- Middle body of a small servo motor: holds the stator, lines up both end shields and sheds heat.
- Datum: mounting face and shaft axis; x right, y up, seen from the rear. The body fills 9 to 121 mm behind the face.
- Stator: steel ring, 48.08 mm diameter, from 26 to 101 mm, with a 2.1 mm wide, 0.7 mm deep groove along its lowest line. It enters from the rear. Its potted front end is 46.7 mm across and starts at 17.5 mm.
- End shields: 47.98 mm spigots, at 9 to 17 and 116 to 121 mm, with O-rings.
- Four M3 bolts run through at (±13.5, 23.5) and (±23.5, −13.5). A 2 mm dowel enters each end at (9, −24.8), up to 3.75 mm deep.
- M5 screws with 8.5 mm heads, on a 63 mm circle at 45°, need access from behind.
- Peak torque 4.09 N m; case up to 125 °C.
- Room 62 mm square. 5,000 a year.

The section is the same from end to end, so I extrude it in 6063-T6 with the 3.4 mm bolt holes in the profile. Drilling them would mean going 112 mm deep.

The outside is 54.8 mm wide. A channel at each corner clears the M5 heads. Its 4.2 mm radius leaves 2.2 mm of wall over the bore; a sharp corner would leave 0.5 mm. Grooves along the sides add cooling surface.

One 48 mm bore from the rear takes both stator and rear spigot. The stator is 0.08 mm larger and is shrunk in. At 125 °C aluminium outgrows steel by 0.06 mm, so 0.02 mm of grip remains. A land of 47 mm bore stops the stator at 26 mm and still clears its potted end. A 2 mm hole in the underside takes a pin that reaches 0.6 mm into the stator's groove.

The dowel holes are 2.1 mm, so the spigots do the centring.

The part in build123d (millimetres):

```python
"""Housing."""

from functools import cache
from math import radians, tan
from build123d import *

UP = (Align.CENTER, Align.CENTER, Align.MIN)
LEAD_IN = 0.5
EDGE_BREAK = 0.3
M3_CLEAR = 3.4
FLANGE_T = 9
HOUSING_END = 121
BODY_W, TOP_W, CHANNEL_R, EDGE_R = 54.8, 34.6, 4.2, 0.6
SIDE_GROOVE, SIDE_GROOVE_R = [(0, 4.2), (1.9, 5.8), (2.8, 10), (0, 12)], 2  # depth, height above the axis
TIE_NEAR = 13.5
TIE_FAR = 23.5
TIE_BOLTS = [(-TIE_NEAR, TIE_FAR), (TIE_NEAR, TIE_FAR), (TIE_FAR, -TIE_NEAR), (-TIE_FAR, -TIE_NEAR)]
SEAT_D = 48
SHOULDER_BORE, LAND_RAMP = 47, 2
DOWEL_D = 2
DOWEL_SLIP = 2.1
DOWEL_AT = (9, -24.8)
DOWEL_ROOM = 4
STATOR_PIN_L = 4
STATOR_PIN_Z = 97
STACK_Z = 26
POTTING_Z = 17.5


def turned(points):
    """The half section (r, z) of a round piece."""
    with BuildSketch(Plane.XZ) as section:
        Polygon(*points, align=None)
    return section.sketch


def bore(d, mouth, floor, lead=LEAD_IN):
    """What a bore with a lead-in chamfer takes away."""
    inward = lead if floor > mouth else -lead
    with BuildPart() as room:
        revolve(turned([(0, mouth), (d / 2 + lead, mouth), (d / 2, mouth + inward), (d / 2, floor), (0, floor)]), Axis.Z)
    return room.part


def dowel_hole(d, depth):
    """A blind hole from z = 0 downward, with its lead-in and the drill's point."""
    r = d / 2
    with BuildPart() as room:
        revolve(turned([(0, 0), (r + EDGE_BREAK, 0), (r, -EDGE_BREAK), (r, -depth), (0, -depth - r * tan(radians(31)))]), Axis.Z)
    return room.part


@cache
def body_outline():
    """Flat top and bottom, three ribs a side, and a channel behind each mounting hole."""
    half, top = BODY_W / 2, TOP_W / 2
    quarter = [(half - depth, y, SIDE_GROOVE_R if depth else EDGE_R) for depth, y in SIDE_GROOVE]
    quarter += [(half, top, EDGE_R), (top, top, CHANNEL_R), (top, half, EDGE_R)]
    upper = quarter + [(-x, y, r) for x, y, r in reversed(quarter)]
    corners = upper + [(-x, -y, r) for x, y, r in upper]  # underside
    with BuildSketch() as outline:
        Polygon(*[(x, y) for x, y, _ in corners], align=None)
        for radius in (EDGE_R, SIDE_GROOVE_R, CHANNEL_R):
            fillet([v for v in outline.vertices() if any(r == radius and abs(v.X - x) + abs(v.Y - y) < 0.001 for x, y, r in corners)], radius)
    return outline.sketch


FLIPS = [Rot(0, 0, 0), Rot(180, 0, 0)]
STATOR_PIN_PLACE = Pos(0, -BODY_W / 2, STATOR_PIN_Z) * Rot(-90, 0, 0)

with BuildPart() as housing:
    with BuildSketch(Plane.XY.offset(FLANGE_T)):
        add(body_outline())
        Circle(SHOULDER_BORE / 2, mode=Mode.SUBTRACT)
        with Locations(*TIE_BOLTS):
            Circle(M3_CLEAR / 2, mode=Mode.SUBTRACT)
    extrude(amount=HOUSING_END - FLANGE_T)
    # The land between the two seats stops the stator
    add(bore(SEAT_D, FLANGE_T, POTTING_Z), mode=Mode.SUBTRACT)
    with Locations((0, 0, POTTING_Z)):
        Cone(SEAT_D / 2, SHOULDER_BORE / 2, LAND_RAMP, align=UP, mode=Mode.SUBTRACT)
    add(bore(SEAT_D, HOUSING_END, STACK_Z), mode=Mode.SUBTRACT)
    for z, flip in zip((HOUSING_END, FLANGE_T), FLIPS):
        add(Pos(*DOWEL_AT, z) * flip * dowel_hole(DOWEL_SLIP, DOWEL_ROOM), mode=Mode.SUBTRACT)
    add(STATOR_PIN_PLACE * bore(DOWEL_D, 0, STATOR_PIN_L, EDGE_BREAK), mode=Mode.SUBTRACT)

result = housing.part
```
